An elbow joint finds its zero with an inductive sensor, M8 x 1 and 30 mm long, held by two thin nuts 13 mm across flats and 4 mm high. Design what holds it on the upper arm. Measure from the elbow axis and from the arm's flat outer face. The sensor looks at a turning ring of 46 mm radius that stands 36 to 48 mm above the face, and needs a gap of 0.8 mm, set by its thread. Below the ring a belt pulley of 50.3 mm radius fills 4 to 31 mm. The belt's two strands pass about 38 mm to either side of the arm's centre line. The face is free and flat from 43 to 83 mm from the axis, but for two pillars 23 mm off the centre line. The only load is the sensor and its lead, on an arm that starts and stops hard. Yearly need: 50.

A plain angle does this, laser-cut from 2 mm 5052 sheet, which takes the bend well, and folded once. It is 24 mm wide, so it stands between the belt's strands and clear of both pillars.

The upright's front is 53 mm from the elbow axis, 2.7 mm from the pulley's rim. The sensor's face then stands 6.2 mm in front of it, which leaves room for the 4 mm front nut. The hole is 8.4 mm, 43 mm up, so the whole 8 mm face looks at the ring. The upright ends at 52 mm, above the nuts.

The foot points away from the pulley, where a driver can reach it. It is 17 mm long and takes two M4 screws 12 mm apart, so the bracket cannot turn about one of them. The bend is 2 mm inside.

CAD program (FreeCAD, mm):

```python
"""Sensor bracket. x = 0 is the upright's front, 53 from the elbow axis, and x runs toward that axis; z = 0 is the arm's outer face.
BRACKET_X is the upright's place from the shoulder axis, at the arm's other end."""

import math

import FreeCAD as App
import Part
from FreeCAD import Vector

CLEAR = {3: 3.4, 4: 4.5, 5: 5.5, 6: 6.6, 8: 9}
SENSOR_D = 8
BRACKET_X, BRACKET_FOOT, BRACKET_W, BRACKET_H, BRACKET_T, BRACKET_AXIS, BRACKET_SCREWS = 322, 17, 24, 52, 2, 43, 6
X = Vector(1, 0, 0)
Z = Vector(0, 0, 1)
BRACKET_HOLES = [(BRACKET_X - BRACKET_FOOT + 5, a * BRACKET_SCREWS) for a in (-1, 1)]


def drill(spot, d, depth, way=-Z):
    return Part.makeCylinder(d / 2, depth, spot, way)


def angle_section(foot, high, y):
    """Bent sheet with its upright at x = 0."""
    t = BRACKET_T
    bend = Vector(-2 * t, y, 2 * t)
    middle = Vector(math.sqrt(0.5), 0, -math.sqrt(0.5))
    a = Vector(-foot, y, 0)
    b = Vector(-2 * t, y, 0)
    c = Vector(0, y, 2 * t)
    d = Vector(0, y, high)
    e = Vector(-t, y, high)
    f = Vector(-t, y, 2 * t)
    g = Vector(-2 * t, y, t)
    h = Vector(-foot, y, t)
    edges = [
        Part.LineSegment(a, b),
        Part.Arc(b, bend + middle * (2 * t), c),
        Part.LineSegment(c, d),
        Part.LineSegment(d, e),
        Part.LineSegment(e, f),
        Part.Arc(f, bend + middle * t, g),
        Part.LineSegment(g, h),
        Part.LineSegment(h, a),
    ]
    return Part.Face(Part.Wire([edge.toShape() for edge in edges]))


bracket = angle_section(BRACKET_FOOT, BRACKET_H, -BRACKET_W / 2).extrude(Vector(0, BRACKET_W, 0))
for x, y in BRACKET_HOLES:
    bracket = bracket.cut(drill(Vector(x - BRACKET_X, y, BRACKET_T), CLEAR[4], BRACKET_T))
bracket = bracket.cut(drill(Vector(0, 0, BRACKET_AXIS), SENSOR_D + 0.4, BRACKET_T, -X))

result = bracket
Part.show(result)
```
